Inside a robot joint a hollow shaft joins motor, brake and gear, and a fixed-length cable tube of Ø25 runs through it at another speed without touching. Two joints of each arm use it: 4,000 a year.

Datum is the rear face of the front bearing; plus is toward the gear.
- Bearings 30 × 42 × 7: front one from 0 to 7 mm, rear one from −40 to −33
- Seal lip on Ø30, near 12 mm
- Gear input: bore Ø29 with a flat 13.9 mm off the axis, from 19 to 30 mm, pressed on
- Magnet ring: bore Ø32.5, from −27 to −6 mm, glued
- Brake disc: bore Ø29 with the same flat, floating, from about −44 to −55.5 mm
- Encoder ring: bore Ø29, glued over the rear end at −60 mm

It turns at 3,000 rpm in grease. A collision puts 3.3 N m on it.

The cable tube and the bearings leave little choice. A bore of 25.8 mm clears the tube by 0.4 mm, and the Ø30 journals then leave a wall of 2.1 mm. Torque is no worry: even at the flats, where 1.0 mm remains, 3.3 N m gives 3,300 / (2π × 13.4² × 1.0) = 3 MPa.

What decides the steel is the seal's lip, which wants a hard, ground land. So I turn the shaft from 42CrMo4, harden it and grind the journals.

Diameters step down from the middle, so each part slides on from its own end. The magnet seat is Ø32.44, with a 2 mm collar that stops the magnets at the rear. Its ends are the shoulders for both bearings. The front end is 0.04 mm over 29 for the gear's press fit, and the rear end 0.06 mm under for glue and the floating disc. Each end has one flat. The whole is 89.3 mm long.

CAD program (FreeCAD, mm):

```python
"""Rotor shaft 25. z runs toward the gear; the datum, the rear face of the front bearing, lies at z = 10."""

import math
import FreeCAD as App
import Part
from FreeCAD import Vector

BOND = 0.06
GRIP = 0.04  # interference of a wave generator on its shaft


class Drive:
    """One size of joint drive. z runs along its axis toward the output, from the seat in the link that holds it."""

    BRIM = 3  # flange of the flexspline
    END_TURNS, INSULATION = 4.5, 1.5  # length of the potted end turns, and their least distance from bare metal
    SPRING_ROOM = 2  # fitted height of the nested wave washers
    SENSOR_GAP = 1.4  # from a face of the board to its encoder ring: the chip and 0.4 of air
    MOTOR_RING = 2

    def __init__(self, race, spline, wave, flange, plate, motor, brake, bearing, tube_bearing, coil_recess=0):
        self.journal, _, self.bearing_w = bearing
        self.tube_d = tube_bearing[0]
        self.end_d = self.journal - 1
        self.flat = self.end_d / 2 - 0.6
        self.rotor_seat = self.journal + 2.5
        self.shaft_bore = self.tube_d + 0.8
        # forward of the seat
        self.gear = flange + plate
        self.race_face = self.gear + self.BRIM + race
        self.spline_face = self.race_face + 1 + spline
        self.wave_face = self.spline_face - 3
        self.wave_back = self.wave_face - wave
        self.shaft_front = self.wave_face - 3.5
        self.plate_back = flange - 2
        self.front_bearing = self.plate_back + coil_recess  # size 25's long stator reaches into the bearing plate
        # behind the seat
        self.stator_front = self.front_bearing - self.INSULATION
        self.stator_back = self.stator_front - motor
        self.stack_back = self.stator_back + self.END_TURNS
        self.floor = self.stator_back - self.INSULATION
        self.rear_bearing = self.floor - self.bearing_w
        self.spring_seat = self.rear_bearing - self.SPRING_ROOM
        self.brake_seat = self.spring_seat - 1
        self.shoulder = self.brake_seat - 0.3
        self.brake_back = self.brake_seat - brake
        self.board_face = self.brake_back - STANDOFF
        self.motor_ring = self.board_face + self.SENSOR_GAP
        self.shaft_back = self.motor_ring + self.MOTOR_RING - 0.2


STANDOFF = 5
S25 = Drive(race=17, spline=13, wave=14, flange=8, plate=4, motor=30, brake=15, bearing=(30, 42, 7),
            tube_bearing=(25, 32, 4), coil_recess=4)


def chamfered(points):
    """A half section (r, z); a third number breaks that corner."""
    out = []
    for before, point, after in zip([points[-1], *points], points, [*points[1:], points[0]]):
        if len(point) == 2:
            out.append(point)
            continue
        for other in (before, after):
            run = math.dist(point[:2], other[:2])
            out.append(tuple(p + (o - p) * point[2] / run for p, o in zip(point[:2], other[:2])))
    return out


def half_section(points):
    corners = [Vector(r, 0, z) for r, z in chamfered(points)]
    return Part.Face(Part.makePolygon(corners + corners[:1]))


def shaft_profile(s, stock=0.0):
    """stock: left on the journals and ends for grinding."""
    rear, end, journal = (d / 2 + stock for d in (s.end_d - BOND, s.end_d + GRIP, s.journal + 0.01))  # journals k5
    seat = (s.rotor_seat - BOND) / 2
    collar = seat + 1.5
    return [(s.shaft_bore / 2, s.shaft_back), (rear, s.shaft_back, 0.3), (rear, s.shoulder), (journal, s.shoulder, 0.2), (journal, s.floor), (seat, s.floor),
            (seat, s.stack_back - 2), (collar, s.stack_back - 2), (collar, s.stack_back), (seat, s.stack_back), (seat, s.front_bearing, 0.3),
            (journal, s.front_bearing), (journal, s.wave_back, 0.2), (end, s.wave_back), (end, s.shaft_front, 0.3), (s.shaft_bore / 2, s.shaft_front)]


def shaft_flats(s):
    return [(s.shaft_back, s.shoulder), (s.wave_back, s.shaft_front)]


s = S25

shaft = half_section(shaft_profile(s)).revolve(Vector(0, 0, 0), Vector(0, 0, 1), 360)
for z0, z1 in shaft_flats(s):
    shaft = shaft.cut(Part.makeBox(4, s.end_d, z1 - z0, Vector(s.flat, -s.end_d / 2, z0)))

result = shaft
Part.show(result)
```
